Please design the foot of a suction pool cleaner: it carries the soft floor disc and closes the front of the ASA valve body above. Zero is the floor at the disc's centre; x points toward the hose.

- Disc hub: 117 mm bore, from 16 to 22 mm high, turning freely.
- Foot pad: pushed on from below. Its rim tops out at 15.8 mm, and its soft barbs reach in to radius 58 mm just above 13.8 mm.
- Valve body: a chamber 51 mm wide inside at the top, 56 mm at the foot. Its back stands at 26.4 mm, its sides reach down to 17.5 mm. Its open front, away from the hose, lies 57.5 mm from a cross axis at x 67, height 98, on a plane sloping at 63°. Past that plane the outer half of its roof, which climbs toward the hose at 17°, runs on 3 mm, and a tongue on each side 2.4 mm. Its two swept fins carry on round the front.
- Valve plate: its tab lies at height 17.5 mm, with a 3.5 × 13 mm screw at x 48.5. From its far edge, whose underside lies at x −18.5, height 71.7, the plate falls toward the hose at 48°. That edge needs a rest.
- Two steel weights, 50 × 15 × 10 mm, centred at y ±40, from 13.4 mm up.

Water rises through the middle. Chlorinated water, sun. 40,000 yearly.

The valve body is ASA, so an ASA moulding can be solvent-cemented to it and melted over the weights.

A round skirt of 58 mm radius serves as the disc's journal. The flange above it, 132 mm across, starts at 22.4 mm. With the pad's rim at 15.8 mm that leaves a 6.6 mm groove for the 6 mm hub. A bead 0.8 mm proud, ending at 13.8 mm, gives the pad's barbs something to catch, so the pad needs no screws.

The valve body's front wall grows out of the flange. It joins on a lap at the roof and tongues at the sides, which locate it and give the cement area. A shelf inside carries the plate's far edge, and an 8 mm boss takes the one screw.

Four tabs, 7 mm wide and 2.4 mm thick, stand at the weights' ends. Heat forms them 1.85 mm over the steel, so the weights need no fasteners.

CAD program (FreeCAD, mm):

```python
"""Body base. Its four tabs are melted over the ends of the foot weights"""

import math
import FreeCAD as App
import Part
from FreeCAD import Vector

LEAN = 42
AXIS_Z = 38
DRAFT = 1
CORE_DRAFT = 0.6
WALL = 3
PLAY = 0.3
SLIP = 0.15
CEMENT = 0.05
FLANGE_R, FLANGE_Z, FLANGE_TOP = 66, 22.4, 26.4
SKIRT_R, SKIRT_BEAD, SKIRT_BEAD_TOP = 58, 0.8, 13.8
PAD_TOP = 11.4
SCREW_LENGTH = 13
PILOT_D = 2.8
BOSS_D = 8
FOOT_WEIGHT_LONG, FOOT_WEIGHT_WIDE, FOOT_WEIGHT_HIGH, FOOT_WEIGHT_Y, FOOT_WEIGHT_Z = 50, 15, 10, 40, 13.4
STAKE_Y, STAKE_WIDE, STAKE_THICK, STAKE_HEAD, STAKE_LAP = 38.5, 7, 2.4, 1.6, 2
APEX, SEAT_ANGLE, NOTCH_R = 90, 25, 2.55
CORE_SLOPE, CHAMBER_HALF, CHAMBER_FRONT, FRONT_BOW, LEDGE = 63, 25.5, 63, 3.5, 1.5
ROOF_WALL, SIDE_WALL = 3.5, 4.1
FLAPPER_LENGTH = 76
FLAPPER_PLAY = 0.7
RAIL_HIGH = 1.5
PLATE_AT = APEX - FLAPPER_LENGTH - FLAPPER_PLAY - RAIL_HIGH
SHELF_AT = PLATE_AT - WALL - SLIP
SHELF_HALF = 12
SHELF_DEEP = 2.3
TAB_Z = 17.5
TAB_THICK = 2.8
PLATE_SCREW_X = 48.5
SHIELD_AT, ROOF_LAP, TONGUE_LONG, TONGUE_THICK, TONGUE_TAPER = 57.5, 3, 2.4, 1.5, 15
OPENING_BACK = 39.2
FINS = [([(-54, 40), (15, 49), (60, 65)], [(-49, 0), (-45, 24), (-30, 47), (12, 49), (54, 28)]),
        ([(-44, 53), (15, 63.5), (70, 92)], [(-38, 0), (-35, 22), (-22, 42), (18, 44), (66, 27)])]
FIN_ROOT = 4
GUSSET = [(-37, 24, 52), (-21, 55.5, 40)]  # x, z and half width, at the foot and at the top
SHOULDER_R = 4


def tan(degrees):
    return math.tan(math.radians(degrees))


def polar(radius, degrees):
    return radius * math.cos(math.radians(degrees)), radius * math.sin(math.radians(degrees))


def sloping(degrees):
    """The direction that climbs toward +x at that angle."""
    return Vector(polar(1, degrees)[0], 0, polar(1, degrees)[1])


def plane_at(origin, x_dir, z_dir):
    return App.Placement(origin, App.Rotation(x_dir, z_dir.cross(x_dir), z_dir, "ZXY"))


def offset(plane, distance):
    """The plane moved along its normal."""
    return plane * App.Placement(Vector(0, 0, distance), App.Rotation())


ALONG, ABOVE, CORE_DRAW = sloping(LEAN), sloping(LEAN + 90), -sloping(CORE_SLOPE)
XY = App.Placement()
XZ = plane_at(Vector(0, 0, 0), Vector(1, 0, 0), Vector(0, -1, 0))
YZ = plane_at(Vector(0, 0, 0), Vector(0, 1, 0), Vector(1, 0, 0))
TUBES = plane_at(Vector(0, 0, AXIS_Z), ABOVE, ALONG)  # z, the station, runs up the line midway between the cleaner's two drive tubes; x, the rise, is the distance above that line


def spot(station, rise=0):
    return TUBES.Base + ALONG * station + ABOVE * rise


VALVE = plane_at(spot(APEX), -ALONG, Vector(0, 1, 0))
CORE = plane_at(spot(APEX), sloping(CORE_SLOPE + 90), CORE_DRAW)


def line(start, end):
    return Part.LineSegment(start, end).toShape()


def arc(start, middle, end):
    return Part.Arc(start, middle, end).toShape()


def outline(points, plane=XZ):
    corners = [plane.multVec(Vector(x, y, 0)) for x, y in points]
    return Part.Face(Part.makePolygon(corners + corners[:1]))


def oblong(plane, x0, x1, half):
    return outline([(x0, -half), (x1, -half), (x1, half), (x0, half)], plane)


def lozenge(plane, x, half, root, draft=DRAFT):
    """A rib's section, thickest at the mould's parting y = 0."""
    tip = root / 2 - half * tan(draft)
    return outline([(x - root / 2, 0), (x - tip, -half), (x + tip, -half), (x + root / 2, 0), (x + tip, half), (x - tip, half)], plane)


def ruled_loft(sections):
    return Part.makeLoft([section.OuterWire for section in sections], True, True)


def extrude_both(face, amount):
    normal = face.normalAt(0, 0)
    return face.translated(normal * -amount).extrude(normal * (2 * amount))


def vee(plane, nose, half_angle, length):
    """A wedge with a round nose, opening toward +x."""
    (x0, y0), (dx, dy) = polar(nose, 90 + half_angle), polar(length, half_angle)
    a, b, c, d, tip = [plane.multVec(Vector(x, y, 0)) for x, y in
                       ((x0, y0), (x0 + dx, y0 + dy), (x0 + dx, -y0 - dy), (x0, -y0), (-nose, 0))]
    return Part.Face(Part.Wire([line(a, b), line(b, c), line(c, d), arc(d, tip, a)]))


def vee_block(nose, length, half, draft=0):
    """The wedge of the valve's seat, thickest at y = 0 and smaller by the draft at both ends."""
    middle = vee(VALVE, nose, SEAT_ANGLE, length)
    if not draft:
        return extrude_both(middle, half)
    less = half * tan(draft)
    left, right = [ruled_loft([middle, vee(offset(VALVE, y), nose - less, SEAT_ANGLE, length - less * tan(45 + SEAT_ANGLE / 2))])
                   for y in (half, -half)]
    return left.fuse(right)


def tapered_block(frame, x0, x1, half, z0, z1, draft=DRAFT):
    """A block on a frame, of its stated size at z0 and smaller by the draft at z1."""
    less = abs(z1 - z0) * tan(draft)
    return ruled_loft([oblong(offset(frame, z0), x0, x1, half), oblong(offset(frame, z1), x0 + less, x1 - less, half - less)])


def chamber_prism(front, side, corner):
    """The chamber as its core leaves it, grown at the front and the sides."""
    sections = []
    for depth in (-20, 170):
        half, nose = CHAMBER_HALF + side + depth * tan(CORE_DRAFT), CHAMBER_FRONT + front + depth * tan(DRAFT)
        # the front is an arc about (middle, 0), with its corners rounded about (x, +-y)
        bow = (half ** 2 + FRONT_BOW ** 2) / (2 * FRONT_BOW)
        middle, y = nose - bow, half - corner
        run = math.sqrt((bow - corner) ** 2 - y ** 2)
        x = middle + run
        angle = math.degrees(math.atan2(y, run))
        end_x, end_y = polar(bow, angle)
        mid_x, mid_y = polar(corner, (90 + angle) / 2)
        points = [(x, half), (-40, half), (-40, -half), (x, -half), (x + mid_x, -y - mid_y), (middle + end_x, -end_y),
                  (nose, 0), (middle + end_x, end_y), (x + mid_x, y + mid_y)]
        p = [offset(CORE, depth).multVec(Vector(px, py, 0)) for px, py in points]
        sections.append(Part.Wire([line(p[0], p[1]), line(p[1], p[2]), line(p[2], p[3]),
                                   arc(p[3], p[4], p[5]), arc(p[5], p[6], p[7]), arc(p[7], p[8], p[0])]))
    return Part.makeLoft(sections, True, True)


def fin(side_line, edge):
    circle = Part.Circle(*[Vector(x, 0, z) for x, z in side_line])
    center, radius = circle.Center, circle.Radius

    def section(y):
        less = abs(y) * tan(0.8)
        x0, x1 = side_line[0][0] + less, side_line[-1][0] - less

        def curve(drop, r):
            return [Vector(x, y, center.z - drop - math.sqrt(r ** 2 - (x - center.x) ** 2)) for x in (x0, (x0 + x1) / 2, x1)]

        top, under = curve(0, radius + less), curve(FIN_ROOT, radius - less)
        return Part.Wire([arc(*top), line(top[-1], under[-1]), arc(*under[::-1]), line(under[0], top[0])])

    halves = [Part.makeLoft([section(0), section(y)], True, True) for y in (55, -55)]
    right = [Vector(x, y, 0) for x, y in edge]
    left = [Vector(x, -y, 0) for x, y in edge]
    plan = Part.Face(Part.Wire([arc(left[1], right[0], right[1]), line(right[1], right[2]), arc(*right[2:]),
                                line(right[-1], left[-1]), arc(*left[:1:-1]), line(left[2], left[1])]))
    return halves[0].fuse(halves[1]).common(plan.extrude(Vector(0, 0, 120)))


def above(z):
    return Part.makeBox(400, 400, 400, Vector(-200, -200, z))


def housing():
    """The wedge-shaped housing with its two swept fins, solid."""
    shape = vee_block(NOTCH_R + ROOF_WALL, 150, 40, DRAFT)
    shape = shape.common(chamber_prism(WALL, SIDE_WALL, SHOULDER_R + 1))
    shape = shape.common(above(TAB_Z - 1))
    roof = []
    for face in shape.Faces:
        u0, u1, v0, v1 = face.ParameterRange
        if abs(face.normalAt((u0 + u1) / 2, (v0 + v1) / 2).dot(sloping(LEAN - SEAT_ANGLE + 90))) > 0.99:
            roof.append(face)
    shape = shape.makeFillet(SHOULDER_R, [edge for face in roof for edge in face.Edges
                                          if abs(edge.CenterOfMass.y) > 1 and edge.CenterOfMass.x < spot(APEX).x - 20])
    for side_line, edge in FINS:
        shape = shape.fuse(fin(side_line, edge))
    return shape


def ahead_of_seam(gap=0.0):
    """All that lies in front of the cemented seam between the body and its front wall. At the roof the body laps over the wall."""
    def ahead_of(back):
        return outline([(back, 0), (back + 150 * tan(0.7), -150), (300, -150), (300, 150), (back + 150 * tan(0.7), 150)], CORE)

    ahead = extrude_both(ahead_of(SHIELD_AT - gap), 300)
    ahead = ahead.common(vee_block(NOTCH_R + ROOF_WALL / 2 + gap, 260, 70, DRAFT))
    return ahead.fuse(extrude_both(ahead_of(SHIELD_AT + ROOF_LAP - gap), 300))


def seam_tongues(gap=0.0):
    """The inner half of each side wall runs on into the front wall"""
    sections = []
    for depth in (-20, 170):
        half = CHAMBER_HALF + LEDGE + TONGUE_THICK + depth * tan(CORE_DRAFT) + gap
        side = [(SHIELD_AT + run, half - run * tan(TONGUE_TAPER)) for run in (-0.5, TONGUE_LONG + gap)]
        sections.append(outline(side + [(x, -y) for x, y in side[::-1]], offset(CORE, depth)))
    tongues = ruled_loft(sections).common(vee_block(NOTCH_R + ROOF_WALL / 2 + 0.1, 220, 40))
    return tongues.cut(chamber_prism(40, PLAY - gap, 1))


def under_flange_top(gap=0.0):
    """All under the flange's upper face, which is crowned for draft."""
    crown, edge = FLANGE_TOP + gap, FLANGE_TOP + gap - 70 * tan(0.8)
    return extrude_both(outline([(-70, 0), (70, 0), (70, edge), (0, crown), (-70, edge)], YZ), 70)


def base_skin():
    """The round flange with the disc's journal and the foot pad's bead, and the body's front wall with its gussets, solid."""
    shield = housing().fuse(ruled_loft([lozenge(offset(XY, z), x, half, FIN_ROOT + 0.6) for x, z, half in GUSSET]))
    shield = shield.common(ahead_of_seam()).common(above(FLANGE_Z + 1))
    bead = [(SKIRT_R - 0.2, PAD_TOP), (SKIRT_R + SKIRT_BEAD, SKIRT_BEAD_TOP - 0.7), (SKIRT_R + SKIRT_BEAD, SKIRT_BEAD_TOP - 0.15), (SKIRT_R, SKIRT_BEAD_TOP)]
    skin = outline([(0, PAD_TOP), *bead, (SKIRT_R, FLANGE_Z), (FLANGE_R, FLANGE_Z + 0.45), (FLANGE_R, FLANGE_TOP - 2), (FLANGE_R - 3, FLANGE_TOP + 1),
                    (0, FLANGE_TOP + 1)]).revolve(Vector(0, 0, 0), Vector(0, 0, 1), 360)
    skin = skin.common(under_flange_top()).fuse(shield)
    return skin.fuse(Part.makeCone(BOSS_D / 2, 2.1, 4.4, Vector(PLATE_SCREW_X, 0, FLANGE_TOP - 1)))


FOOT_WEIGHT_PLACES = [App.Placement(Vector(0, side * FOOT_WEIGHT_Y, FOOT_WEIGHT_Z), App.Rotation()) for side in (1, -1)]
STAKE_PLACES = [App.Placement(Vector(way * (FOOT_WEIGHT_LONG / 2 + SLIP), side * STAKE_Y, FOOT_WEIGHT_Z), App.Rotation(Vector(0, 0, 1), turn))
                for side in (1, -1) for way, turn in ((1, 0), (-1, 180))]
STAKE_PROUD = STAKE_HEAD * (STAKE_THICK + STAKE_LAP) / STAKE_THICK


def stake(place):
    """One of the tabs at the ends of a foot weight, as moulded."""
    return tapered_block(place, -0.1, STAKE_THICK + 0.1, STAKE_WIDE / 2 + 0.1, FOOT_WEIGHT_HIGH + 0.5, -STAKE_PROUD, 0.5)


def base_underside():
    """All that is open toward the floor: the room inside the journal, the opening for the body and the inside of the front wall"""
    high, half = FLANGE_Z + 0.5, CHAMBER_HALF + SIDE_WALL + 1.2
    # carries the far end of the valve plate
    shelf = tapered_block(TUBES, 20, 50, SHELF_HALF, SHELF_AT, SHELF_AT - 2.6).cut(chamber_prism(-SHELF_DEEP, LEDGE, 1))

    opening = chamber_prism(0.2, LEDGE, 1).common(vee_block(NOTCH_R, 220, 40))
    opening = opening.fuse(seam_tongues(CEMENT))
    opening = opening.common(tapered_block(XY, -60, 0, 40, FLANGE_Z - 1, 90))
    opening = opening.cut(shelf)
    seat = tapered_block(XY, -60, OPENING_BACK, half + 0.1, FLANGE_Z - 1, FLANGE_TOP + 2, 0.5).cut(ahead_of_seam())
    opening = opening.fuse(seat)

    under = outline([(0, -40), (SKIRT_R - WALL + 1, -40), (SKIRT_R - WALL + 1, PAD_TOP), (SKIRT_R - WALL + 0.2, PAD_TOP), (SKIRT_R - WALL, FLANGE_Z),
                     (0, FLANGE_Z)]).revolve(Vector(0, 0, 0), Vector(0, 0, 1), 360)
    under = under.fuse(Part.makeBox(300, 300, 100, Vector(-150, -150, PAD_TOP - 100)))
    # the rib and the boss on which the plate's tab lies
    under = under.cut(tapered_block(XY, OPENING_BACK + 0.1, OPENING_BACK + 2.7, half, high, TAB_Z))
    under = under.cut(Part.makeCone(BOSS_D / 2 - 0.1, BOSS_D / 2, high - TAB_Z, Vector(PLATE_SCREW_X, 0, TAB_Z)))
    under = under.fuse(Part.makeCone(PILOT_D / 2 + 0.12, PILOT_D / 2 - 0.1, SCREW_LENGTH - TAB_THICK + 1.6, Vector(PLATE_SCREW_X, 0, TAB_Z - 1)))
    # the seats of the foot weights
    for place in FOOT_WEIGHT_PLACES:
        under = under.fuse(tapered_block(place, -FOOT_WEIGHT_LONG / 2 - PLAY, FOOT_WEIGHT_LONG / 2 + PLAY, FOOT_WEIGHT_WIDE / 2 + SLIP, FOOT_WEIGHT_HIGH - 2,
                                         FOOT_WEIGHT_HIGH))
    return under.fuse(opening)


def base_as_moulded():
    base = base_skin().cut(base_underside())
    for place in STAKE_PLACES:
        base = base.fuse(stake(place))
    return base


base = base_as_moulded()
for place in STAKE_PLACES:
    base = base.cut(tapered_block(place, -1, STAKE_THICK + 0.5, STAKE_WIDE / 2 + 0.3, -STAKE_HEAD, -STAKE_PROUD - 1, 0))
    base = base.fuse(tapered_block(place, -STAKE_LAP, STAKE_THICK / 2, STAKE_WIDE / 2 - 0.1, 0, -STAKE_HEAD, 0))

result = base.removeSplitter()
Part.show(result)
```
